The control head of a laboratory water bath needs a facing for the sunk field of its moulded fascia, to hide the 0.2 mm gap round the display lens; 2,000 a year. From the dial's axis, the field is 88 mm wide, 0.7 mm deep and convex on a 1,200 mm radius, starts 53 mm below with 8 mm corners, and turns over a brow of 13 mm radius from 102 mm up. In it are the dial's ring, 43 mm across; two keys, 10 x 21 mm, on a 32 mm radius at left and right, moving 0.3 mm in openings 0.3 mm larger all round; a 70 x 36 mm lens centred 56 mm up, over a 54.3 x 22 mm display opening centred 59 mm up; and two lamps in 5.4 mm square openings, 18 and 29 mm left and 92 mm up, all wiped with detergent or 70% ethanol.

The facing has to follow a slight curve, leave the controls free and stand wiping with ethanol. Polyester film resists both cleaners, and a steel-rule die cuts it flat with all its openings.

At 0.25 mm thick it bends to the 1,200 mm radius with a strain of 0.125 / 1,200 = 0.01%, so adhesive holds it without forming. It ends 100 mm above the dial, because on the brow the strain would be 0.125 / 13 = 1% and its end would keep trying to lift.

The film is 87 mm wide, 0.5 mm clear of the field on each side. It lies 0.45 mm below the surrounding skin, which shields its sides and lower edge from a cloth.

The 66 x 32 mm window laps the lens by 2 mm all round, covering the gap while leaving the display opening clear. The key openings are 0.1 mm larger per side than the fascia's, so the keys don't rub on the film if it is laid centrally. The narrowest web, between dial and keys, is 4.9 mm.

The model, in build123d:

```python
"""Overlay."""

from build123d import *

FACE_R = 1200
FIELD_W = 88
FIELD_R = 8
FIELD_DEPTH = 0.7
FILM_T, FILM_FROM, FILM_TO = 0.25, -52, 100
WINDOW_Y = 56
WINDOW = (66, 32)
LAMPS, LAMP_W = [(-29, 92), (-18, 92)], 5
RING_D = 43
KEY_R = 32
KEY_W = 10
KEY_L = 21


def key_outline(grow):
    """The right key, curved round the dial."""
    with BuildSketch() as outline:
        Circle(KEY_R + KEY_W / 2 + grow)
        Circle(KEY_R - KEY_W / 2 - grow, mode=Mode.SUBTRACT)
        Rectangle(2 * KEY_R, KEY_L + 2 * grow, align=(Align.MIN, Align.CENTER), mode=Mode.INTERSECT)
        fillet(outline.vertices().filter_by(lambda v: abs(v.Y) > 1), 2.5 + grow)
    return outline.sketch


def overlay_outline():
    """The overlay lying flat, about the dial."""
    with BuildSketch() as film:
        with Locations((0, FILM_FROM)):
            Rectangle(FIELD_W - 1, FILM_TO - FILM_FROM, align=(Align.CENTER, Align.MIN))
        fillet(film.vertices().group_by(Axis.Y)[0], FIELD_R)
        Circle(RING_D / 2 + 0.2, mode=Mode.SUBTRACT)
        with PolarLocations(0, 2):
            add(key_outline(0.4), mode=Mode.SUBTRACT)
        with Locations((0, WINDOW_Y)):
            RectangleRounded(*WINDOW, 5, mode=Mode.SUBTRACT)
        with Locations(LAMPS):
            RectangleRounded(LAMP_W + 0.6, LAMP_W + 0.6, 0.6, mode=Mode.SUBTRACT)
    return film.sketch


with BuildPart() as overlay:
    with BuildSketch(Plane.YZ):
        with Locations((0, -FACE_R)):
            Circle(FACE_R - FIELD_DEPTH + FILM_T)
            Circle(FACE_R - FIELD_DEPTH, mode=Mode.SUBTRACT)
    extrude(amount=FIELD_W, both=True)
    extrude(overlay_outline(), amount=-10, mode=Mode.INTERSECT)

result = overlay.part
```
